- One of two arms that push a track's idler axle to tension the track.
- Datum: the axle's centre, with the push along +X.
- A cross plate, to which the arm is welded, has its face at X = −126 mm.
- The axle's shank is 19.8 mm. Axle, bearings and hub are put together first, and the finished fork is then slid over the axle from −X.
- Sideways from the track's centre plane: the turning hub ends at 37 mm, and the arm's outer face rests against a spacer at 53 mm. A second spacer, cut to suit, fills the inner side.
- Two frame webs leave 50 mm of height, centred on the axle.
- Load: half of 8.1 kN, plus shocks.
- Mud; 320 a year.

Since the fork slides over a finished idler, the arm needs a slot that is open at its +X end, not a hole. The slot is 20.25 mm wide, and its round end is placed so that the 19.8 mm shank bottoms with its centre right on the datum.

I laser-cut the arm from 8 mm S355. The axle then bears on 8 × 19.8 mm, and 4.05 kN gives 26 MPa; the full section, 46 × 8 mm, sees only 11 MPa. There are 8 mm left between arm and hub for the spacer and for mud to fall out.

At 46 mm high the arm passes between the webs with 2 mm above and below. The prongs beside the slot are nearly 13 mm each and reach 24 mm past the axle, so they keep hold of it. Their outer corners are rounded to 5 mm. The other end is cut square for the weld to the cross plate.

The model, in FreeCAD:

```python
"""Fork arm."""

import FreeCAD as App
import Part
from FreeCAD import Vector

LUG_PLATE = 8
SLIP = 0.1
DRILL_PLAY = 0.25
ROLLER_BEARING = (20, 47, 14)
SHANK_D = ROLLER_BEARING[0] - 2 * SLIP
FORK_H, FORK_REACH, FORK_TAIL = 46, 126, 24
SLEEVE_BORE = ROLLER_BEARING[0] + DRILL_PLAY

plate = Part.makeBox(FORK_REACH + FORK_TAIL, FORK_H, LUG_PLATE, Vector(-FORK_REACH, -FORK_H / 2, 0))
corners = [
    e for e in plate.Edges
    if abs(e.CenterOfMass.x - FORK_TAIL) < 0.01 and abs(e.CenterOfMass.z - LUG_PLATE / 2) < 0.01
]
plate = plate.makeFillet(5, corners)

# Slot with a round bottom, open at the tail
r = SLEEVE_BORE / 2
slot_x = (SLEEVE_BORE - SHANK_D) / 2
slot_end = slot_x + 2 * FORK_TAIL
top, bottom = Vector(slot_x, r, 0), Vector(slot_x, -r, 0)
end_bottom, end_top = Vector(slot_end, -r, 0), Vector(slot_end, r, 0)
outline = Part.Wire([
    Part.Arc(top, Vector(slot_x - r, 0, 0), bottom).toShape(),
    Part.LineSegment(bottom, end_bottom).toShape(),
    Part.LineSegment(end_bottom, end_top).toShape(),
    Part.LineSegment(end_top, top).toShape(),
])
slot = Part.Face(outline).extrude(Vector(0, 0, LUG_PLATE))

result = plate.cut(slot).removeSplitter()
Part.show(result)
```
